- Job: in a hand prosthesis, close off the space for the wearer's palm from the resin that fills the knuckle ridge in front of it. The part is pressed into the wet resin and stays there.
- Behind it: a soft liner with a half-round nose of 12.9 mm radius, 93 mm wide.
- The nose follows the knuckles. Measured from the index knuckle, the middle one lies 4 mm ahead and 2 mm higher, the ring 2.5 mm ahead and 1.5 mm lower, the little 5 mm behind and 6 mm lower.
- Around it: the outer shell's inner face, about 93 mm apart from side to side and, at the cap's upper and lower edges, about 24 mm from palm to back.
- It goes in through the thumb opening of the outer shell.
- Load: the palm may push on it with 667 N.
- Sweat and soapy water. 375 a year, each to its wearer's scan.

Each of these caps fits one hand, so a mould would be used once. It is printed in PA12 straight from the scan.

The cap is 1.2 mm thick and follows the liner's nose at 0.1 mm. It needs little strength of its own, because resin backs it: 667 N over about 22 × 90 mm is 0.34 MPa.

It reaches 51° round the nose above and below the foremost line, which makes it about 22 mm high. That covers the front, where the resin stands, and leaves the palm and the back of the hand without a third layer. Its edges are trimmed to stay 1.1 mm clear of the outer shell, so that it can be pressed home without jamming. That gap is open all round, so the cap alone doesn't keep the resin out of the palm's space. Nor can the gap be closed, since surplus resin needs a way out: over the same 22 × 90 mm, 1 cm³ too much would hold a tight cap 0.5 mm off its place.

So what squeezes past is caught on tape. Before the resin goes in, the cap is held in its place dry and its edges are marked on the outer shell. The shell is masked behind that line with stretchable vinyl tape, 12 mm wide, and so is the rim of the cap's hollow side, up to the edges. Once the cap is pressed home, the surplus is struck off level with its edges. Both tapes are peeled out as the resin gels, when it already holds the cap, and take the rest with them. They mustn't wait until it is hard, or it locks them in where the liner has to lie.

CAD program (FreeCAD, mm):

```python
"""Inner shell.

X runs toward the wrist, Y toward the little finger and Z toward the back of the hand. The index knuckle lies at (-1, -35, 92.5), not at the origin.
"""

import math
import FreeCAD as App
import Part
from FreeCAD import Vector

KNUCKLES = [(-1, -35, 92.5), (-5, -11.5, 94.5), (-3.5, 12, 91), (4, 35.5, 86.5)]  # index to little finger
SOCKET = [(-0.6, 93, 7, 13.3, -48, 48.5, 9, 1, 0), (12, 94.5, 7, 14.6, -48.5, 48.5, 11, 1, 0), (26, 98.5, 11, 18.5, -47.5, 48, 15, 0.7, 0.01),
          (41, 102, 16, 25, -46.5, 48, 21, 0.35, 0.12), (56, 104.5, 20, 30, -46, 47.5, 26, 0.1, 0.25), (71, 111.5, 26, 30.5, -43, 43.5, 28, 0, 0.28),
          (84, 124.5, 33, 29.5, -40, 36.5, 25, 0, 0.28), (92, 137.5, 35, 28.5, -37.5, 31.5, 24, 0, 0.2), (99, 146, 36, 29, -34.5, 29, 24, 0, 0.1)]
SHELL_T = 2
INNER_T = 1.2
BOND = 0.1
INNER_PLAY = 1.1  # to the outer shell, all round: surplus resin leaves here, onto masking tape
CAP_REACH = 51
RING_COUNT, LINER_NOSE = 33, 4  # sections along the socket; where the liner begins
KNUCKLE_FLAT = 4.5


def polar(r, angle, about=(0, 0)):
    return about[0] + r * math.cos(math.radians(angle)), about[1] + r * math.sin(math.radians(angle))


def spaced(rows, steps, count):
    """Rows at even steps, on curves that pass through the given ones and never overshoot them."""
    rates = [[(v - u) / h for u, v in zip(a, b)] for a, b, h in zip(rows, rows[1:], steps)]
    slopes = [rates[0], *([2 * p * q / (p + q) if p * q > 0 else 0 for p, q in zip(a, b)] for a, b in zip(rates, rates[1:])), rates[-1]]
    run, out = [0], []
    for h in steps:
        run.append(run[-1] + h)
    for i in range(count):
        s = run[-1] * i / (count - 1)
        k = min(sum(r <= s for r in run), len(steps)) - 1
        t, h = (s - run[k]) / steps[k], steps[k]
        out.append([(1 + 2 * t) * (1 - t) ** 2 * a + t * (1 - t) ** 2 * h * p + t * t * (3 - 2 * t) * b + t * t * (t - 1) * h * q
                    for a, b, p, q in zip(rows[k], rows[k + 1], slopes[k], slopes[k + 1])])
    return out


def arch(y):
    """How far the row of knuckles stands from the index knuckle at this place across the hand."""
    shift = Vector()
    for a, b in zip(KNUCKLES, KNUCKLES[1:]):
        t = min(max((y - a[1] - KNUCKLE_FLAT) / (b[1] - a[1] - 2 * KNUCKLE_FLAT), 0), 1)
        shift = shift + Vector(b[0] - a[0], 0, b[2] - a[2]) * (t * t * (3 - 2 * t))
    return shift


def socket_rows():
    return spaced(SOCKET, [math.dist(a[:2], b[:2]) for a, b in zip(SOCKET, SOCKET[1:])], RING_COUNT)


def inset(row, depth):
    """A row taken in by depth all round."""
    x, z, tilt, half, y0, y1, edge, *rest = row
    return [x, z, tilt, half - depth, y0 + depth, y1 - depth, edge - depth, *rest]


def nose(row, angles=(7, 24, 41, 57, 74)):
    """Rows that round the socket off in front of this one."""
    x, z, tilt, half, y0, y1, edge, *rest = row
    return [[*polar(-half * math.cos(a), tilt, (x, z)), tilt, half * math.sin(a), y0 + edge * (1 - math.sin(a)), y1 - edge * (1 - math.sin(a)), edge * math.sin(a), *rest]
            for a in map(math.radians, angles)]


def spot(row, y, height):
    x, z, tilt, *_, share, droop = row
    across = polar(height - droop * y, tilt + 90, (x, z))
    return Vector(across[0], y, across[1]) + arch(y) * share


def spline(points, first, last):
    """The smooth cubic through points at parameters 0, 1, 2..., with these slopes at its ends."""
    factors, rights = [0.0], [first]
    for a, b in zip(points, points[2:]):
        factor = 1 / (4 - factors[-1])
        rights.append(((b - a) * 3 - rights[-1]) * factor)
        factors.append(factor)
    slopes = [last]
    for factor, right in zip(reversed(factors), reversed(rights)):
        slopes.append(right - slopes[-1] * factor)
    slopes = slopes[::-1]

    inner = [p * 2 - q + (u * 2 + v) * (1 / 3) for p, q, u, v in zip(points[1:], points[2:], slopes[1:], slopes[2:])]
    poles = [points[0], points[0] + first * (1 / 3), *inner, points[-1] - last * (1 / 3), points[-1]]
    curve = Part.BSplineCurve()
    curve.buildFromPolesMultsKnots(poles, [4] + [1] * (len(points) - 2) + [4], [float(k) for k in range(len(points))], False, 3)
    return curve.toShape()


def ring(row):
    """The socket's section: back, little-finger edge, palm and thumb edge."""
    half, y0, y1, edge = row[3:7]
    flat = [y0 + edge + (y1 - y0 - 2 * edge) * k / 20 for k in range(21)]
    turn = [k * math.pi / 8 for k in range(9)]
    across = spot(row, y0, 0) - spot(row, y0 - 1, 0)
    edges = []
    for side, end in ((1, y1 - edge), (-1, y0 + edge)):
        way = across * side
        edges.append(spline([spot(row, y, side * half) for y in flat[::side]], *[way * (flat[1] - flat[0])] * 2))
        edges.append(spline([spot(row, end + side * edge * math.sin(t), side * half * math.cos(t)) for t in turn], way * (edge * turn[1]), way * (-edge * turn[1])))
    return edges


def socket_body(rows):
    rings = [ring(row) for row in rows]
    faces = Part.makeLoft([Part.Wire(edges) for edges in rings], False, False, False, 8).Faces
    for back, little, palm, thumb in (rings[0], rings[-1]):
        palm_curve = palm.Curve.copy()
        palm_curve.reverse()
        faces += Part.makeRuledSurface(back, palm_curve.toShape()).Faces
        for e in (little, thumb):
            faces.append(Part.Face(Part.Wire([e, Part.makeLine(e.Vertexes[-1].Point, e.Vertexes[0].Point)])))
    return Part.Solid(Part.Shell(faces))


def shell_body(depth, rings):
    rows = [inset(row, depth) for row in socket_rows()[:rings]]
    return socket_body(nose(rows[0]) + rows)


def liner_body(depth):
    """The liner's outside, or what lies so much deeper."""
    rows = [inset(row, SHELL_T + BOND + depth) for row in socket_rows()[LINER_NOSE:]]
    return socket_body(nose(rows[0]) + rows)


def cap_body(reach):
    """The outside of the inner shell, to so many degrees round the liner's nose."""
    return socket_body(nose(inset(socket_rows()[LINER_NOSE], SHELL_T - INNER_T), range(7, reach + 1, 11)))


# a cap over the liner's nose, which is pressed into the wet resin
shell = cap_body(CAP_REACH)
shell = shell.common(shell_body(SHELL_T + INNER_PLAY, 8))
shell = shell.cut(liner_body(-BOND))

result = shell
Part.show(result)
```
